- Insulates the copper in one stator slot from the steel; 240 V drive, class B winding (130 °C).
- Datum: motor axis, with x along the slot's centre line.
- Slot: mouth 1.4 mm wide, opening at x = 10.6. There the slot widens to 2.99 mm. It reaches 5.77 mm at x = 15.8 and ends in a shallow point at x = 16.56. Bottom corners have 0.4 mm radius.
- Steel stack: 35 mm long. A plastic end disc, 2.5 mm thick with matching openings, lies on each end.
- A winding needle of 0.8 mm passes through the mouth and lays enamelled wire under tension.
- Everything is potted in epoxy afterwards.
- Twelve per motor, 72,000 a year.

Slot area is copper area, so the insulation should be as thin as handling allows. Polyester film of 0.2 mm suits class B and is stiff enough to push into the slot as one piece.

The film is creased hot into a continuous profile and cut to length, so 72,000 pieces a year need no mould. Its outside follows the slot, with 0.4 mm corner radii, which match the steel's at the bottom.

The length is 40 mm. That takes the film through both end discs, so the wire turns over plastic and film and never over the stack's edge. It also gives 2.5 mm of creepage at each end.

At the mouth the two lips end 1.2 mm apart, so each stands 0.1 mm past the steel's edge. They shield the wire from the sharp edges of the slot and still let the 0.8 mm needle through.

CAD program (build123d, mm):

```python
"""Slot liner. Folded film that lines one slot, along x, from lip to lip; it stands out of the stack at both ends."""

from math import cos, radians, tan
from build123d import *

SLOTS = 12
SHEETS, SHEET_T = 100, 0.35
STACK_L = SHEETS * SHEET_T
STATOR_BORE = 20
TOOTH_W = 2.6
SLOT_TOP, TOOTH_ROOT, SLOT_MOUTH, SLOT_R = 10.6, 16, 1.4, 0.4
INSULATOR_T = 2.5
FILM_T = 0.2
LINER_MOUTH = 1.2
FILM_L = STACK_L + 2 * INSULATOR_T


def lean(height, draft):
    return height * tan(radians(draft))


HALF_SLOT = 180 / SLOTS


def slot_corners():
    """One slot, along x, between parallel-sided teeth: (x, y, corner radius)."""
    shoulder = lean(SLOT_TOP, HALF_SLOT) - TOOTH_W / 2 / cos(radians(HALF_SLOT))
    root = Vector(TOOTH_ROOT, -TOOTH_W / 2).rotate(Axis.Z, HALF_SLOT)
    side = [(STATOR_BORE / 2 - 0.6, SLOT_MOUTH / 2, 0), (SLOT_TOP, SLOT_MOUTH / 2, 0), (SLOT_TOP, shoulder, 0), (root.X, root.Y, SLOT_R)]
    return [*[(x, -y, r) for x, y, r in side], (TOOTH_ROOT / cos(radians(HALF_SLOT)), 0, 0), *side[::-1]]


WINDING_ROOM = slot_corners()[2:-2]  # a slot without its mouth

with BuildPart() as liner:
    with BuildSketch() as section:
        Polygon(*[c[:2] for c in WINDING_ROOM], align=None)
        fillet(section.vertices(), SLOT_R)
        offset(amount=-FILM_T, mode=Mode.SUBTRACT)
        with Locations((SLOT_TOP, 0)):
            Rectangle(4 * FILM_T, LINER_MOUTH, mode=Mode.SUBTRACT)
    extrude(amount=FILM_L)

result = liner.part
```
